Between a slide's body and its 25 mm square motor we need a housing that keeps the two shafts in line. Datum: the body's rear face.

The body has four M3 threads on 37 × 23, 8.5 deep. A steel flange stands on it, 33.94 across with flats 23 apart, 5 thick; two screw heads on it reach 6.65. That flange gives the centre. A ring nut, 15 across, reaches 5.6, and a nut on the shaft 6.5. The coupling, 12 across, fills 8 to 21, and its set screw, at 10.5, points to the side.

The motor's face is at 23, with a 15.97 pilot 1.5 long and four M2 threads on a 20 square. It weighs about 0.13 kg and twists with up to 0.13 N m; no thrust passes here.

The motor must come off together with this housing, using hex keys. Width limit 32, as the body bolts down on either broad face; height limit 23 either side of the axis. 1,500 a year.

Alignment is the whole job, so the pocket that fits the steel flange and the hole for the motor's pilot are milled in one set-up. The stock is 6061-T6 flat bar, anodised afterwards. The load is small, and bar needs no tooling.

The block is 46 × 32 × 23. Its front pocket is 34 across, cut to 26 wide, which leaves 3 mm side walls, and 7 deep, which clears the screw heads by 0.35. A 16 hole runs through, takes the pilot and leaves 2 round the coupling.

The motor's M2 screws go in from the front, down 4.3 counterbores that leave 5 to grip. The four M3 go in from the rear, in 6.5 counterbores that lie outside the motor's outline, so the housing comes away with the motor on it.

A cross hole at 10.5, tapped M4 so that it can be plugged, lets a key reach the coupling's set screw from either side.

The part in build123d (millimetres):

```python
"""Motor housing."""

from build123d import *

EDGE_BREAK = 0.3
CLEARANCE = {2: 2.4, 3: 3.4, 5: 5.8}
WIDTH, BODY_L = 32, 102.5
HOUSING_L, HOUSING_H, HOUSING_R = 23, 46, 1.5
HOUSING_SCREWS, HOUSING_CBORE_D, HOUSING_CBORE_DEEP = (37, 23), 6.5, 4.5
ACCESS_AT = 113
POCKET_D, POCKET_W, POCKET_DEEP, POCKET_R = 34, 26, 7, 5
MOTOR_CBORE_D, MOTOR_GRIP = 4.3, 5
MOTOR_HOLES = 20
PILOT_D = 16
UP = (Align.CENTER, Align.CENTER, Align.MIN)


def grid(a, b):
    return [(i * a / 2, j * b / 2) for i, j in ((1, 1), (-1, 1), (-1, -1), (1, -1))]


def facing(normal, *points):
    """Places on a face whose outward normal is given."""
    return [Plane(origin=p, z_dir=normal).location for p in points]


def rim(part, d, z):
    """The circular edges of that diameter at that height."""
    return [e for e in part.edges().filter_by(GeomType.CIRCLE) if abs(2 * e.radius - d) < 1e-4 and abs(e.arc_center.Z - z) < 1e-4 and abs(e.normal().Z) > 0.99]


def pocket_outline():
    with BuildSketch() as pocket:
        Circle(POCKET_D / 2)
        Rectangle(2 * POCKET_D, POCKET_W, mode=Mode.INTERSECT)
        fillet([v for v in pocket.vertices() if abs(v.Y) > 1], POCKET_R)
    return pocket.sketch


with BuildPart() as housing:
    Box(HOUSING_H, WIDTH, HOUSING_L, align=UP)
    fillet(housing.edges().filter_by(Axis.Z), HOUSING_R)
    chamfer(housing.faces().filter_by(Axis.Z).edges(), EDGE_BREAK)
    extrude(pocket_outline(), POCKET_DEEP, mode=Mode.SUBTRACT)
    chamfer(housing.faces().sort_by(Axis.Z)[0].inner_wires()[0].edges(), EDGE_BREAK)
    Hole(PILOT_D / 2)
    chamfer(rim(housing, PILOT_D, HOUSING_L), EDGE_BREAK)
    with Locations(*[(x, y, HOUSING_L) for x, y in grid(*HOUSING_SCREWS)]):
        CounterBoreHole(CLEARANCE[3] / 2, HOUSING_CBORE_D / 2, HOUSING_CBORE_DEEP)
    with Locations(*facing((0, 0, -1), *[(x, y, 0) for x, y in grid(MOTOR_HOLES, MOTOR_HOLES)])):
        CounterBoreHole(CLEARANCE[2] / 2, MOTOR_CBORE_D / 2, HOUSING_L - MOTOR_GRIP)
    # A key reaches the coupling from either broad face; the holes are tapped M4, so that the user can plug them
    with Locations(*facing((0, 1, 0), (0, 0, ACCESS_AT - BODY_L))):
        Hole(4 / 2)

result = housing.part
```
